Two guided air cylinders raise a small belt frame, with a door on it, between the rollers of a loader's table. They need a common seat.

Datum: the middle of the table, at the level of the cylinders' undersides.

- The seat spans two upright rail plates with inner faces 450 mm to each side. The rails' lower edges are 6 mm above the datum level, and the rails rise 125 mm from there.
- Cylinders: 120 mm across the span and 54 mm along it, centred 320 mm to one side of the middle and 350 mm to the other. Each has two M8 threads in its base, 90 mm apart across the span and 16 mm deep.
- A shaft crosses with its top 48 mm below the datum level.
- Load: up to 780 N down on each cylinder, if the belt frame jams.
- 30 a year, indoors.

The seat lies 6 mm below the rails' lower edges, so a flat strip, or a channel with its flanges down, would meet nothing to be welded to. I turn the channel's flanges up. They overlap each rail by 29 mm, and their ends are welded to the inner faces.

The stock is S235 channel, 160 × 40 × 5, sawn to 900 mm. Between its flanges there is 150 mm, and a 120 mm cylinder stands there with 15 mm on each side. Four 9 mm holes take M8 × 16 screws from below. The 5 mm web leaves 11 mm of thread in the cylinder.

With 780 N at most 130 mm from each end, the channel sees about 100 N m, or 23 MPa, and sags 0.3 mm, so the cylinders stay upright.

The part in build123d (millimetres):

```python
"""Cylinder shelf. The web's underside lies on z = 0, so the brief's datum, on which the cylinders stand, is z = 5. The span runs along Y."""

from build123d import *

CLEAR = {4: 4.5, 5: 5.5, 6: 6.6, 8: 9, 10: 11, 12: 13.5}
TABLE_IN = 450
SHELF = (160, 40, 5)
POP_Y = (-320, 350)
POP_BOLTS = 90
X, Y, Z = Vector(1, 0, 0), Vector(0, 1, 0), Vector(0, 0, 1)
WAY = {"X": X, "Y": Y, "Z": Z}
CUT = Mode.SUBTRACT
FAR = 3100


def across(axis, at):
    return {"X": Plane.YZ.offset(at), "Y": Plane.XZ.offset(-at), "Z": Plane.XY.offset(at)}[axis]


def pull(sketch, axis, span, mode=Mode.ADD):
    extrude(sketch.sketch, amount=span[1] - span[0], dir=WAY[axis], mode=mode)


def prism(axis, outline, span, mode=Mode.ADD, corner=0):
    with BuildSketch(across(axis, span[0])) as sketch:
        Polygon(*outline, align=None)
        if corner:
            fillet(sketch.vertices(), corner)
    pull(sketch, axis, span, mode)


def rounds(axis, d, span, points=((0, 0),), mode=Mode.ADD):
    with BuildSketch(across(axis, span[0])) as sketch:
        with Locations(*points):
            Circle(d / 2)
    pull(sketch, axis, span, mode)


def holes(axis, d, points=((0, 0),), span=(-FAR, FAR)):
    rounds(axis, d, span, points, CUT)


def pair(u, v, du=0, dv=0):
    return [(u - du / 2, v - dv / 2), (u + du / 2, v + dv / 2)]


def channel(section, span, up):
    wide, high, wall = section
    half = wide / 2
    prism("Y", [(-half, 0), (half, 0), (half, up * high), (half - wall, up * high), (half - wall, up * wall), (wall - half, up * wall),
                (wall - half, up * high), (-half, up * high)], span)


with BuildPart() as part:
    channel(SHELF, (-TABLE_IN, TABLE_IN), 1)
    holes("Z", CLEAR[8], [p for y in POP_Y for p in pair(0, y, POP_BOLTS)])

result = part.part
```
